Two of these go into each cooling manifold, 2,000 a year. Each is a horizontal water line from a central body out to a front-facing port. It enters a 14.1 mm socket at each end, 10 mm deep; measured from the manifold's centre line, the socket floors lie at 15 and 98 mm. Someone pushing a coupling onto the port puts 70 N across the line at 119.5 mm, and this may not leave a permanent set. It carries 2 l/min of glycol mix at 6.9 bar.

This is a cantilever that happens to carry water. It is held at the inner socket's mouth, 25 mm from the centre line, so the push has a lever of 94.5 mm and bends it with 6.6 N m.

Copper tube brazed at both ends is soft and yields at about 60 N/mm². A 14 x 2 tube has a section modulus of 199 mm³ and sees 33 N/mm². With a 1 mm wall it would see 53, too near yield. The 10 mm bore passes 2 l/min at 0.4 m/s, so flow doesn't set the size.

The length is 83 mm, from floor to floor. Drawn tube is sawn square and tumbled to take off the burrs, and nothing else is cut.

CAD program (FreeCAD, mm):

```python
"""Arm, drawn upright: z = 0 is its inner end, 15 mm from the manifold's centre line, and +z runs outward."""

import FreeCAD as App
import Part
from FreeCAD import Vector

ADAPTER_X = 88  # the outer socket's mouth, from the manifold's centre line
ARM_D = 14
BRANCH_WALL = 2
ARM_BORE = ARM_D - 2 * BRANCH_WALL
ARM_REACH = 25
ARM_DEPTH = 10
ADAPTER_DEPTH = 10
ARM_X = ARM_REACH - ARM_DEPTH
ARM_L = ADAPTER_X + ADAPTER_DEPTH - ARM_X

outer = Part.makeCylinder(ARM_D / 2, ARM_L)
bore = Part.makeCylinder(ARM_BORE / 2, ARM_L)

result = outer.cut(bore)
Part.show(result)
```
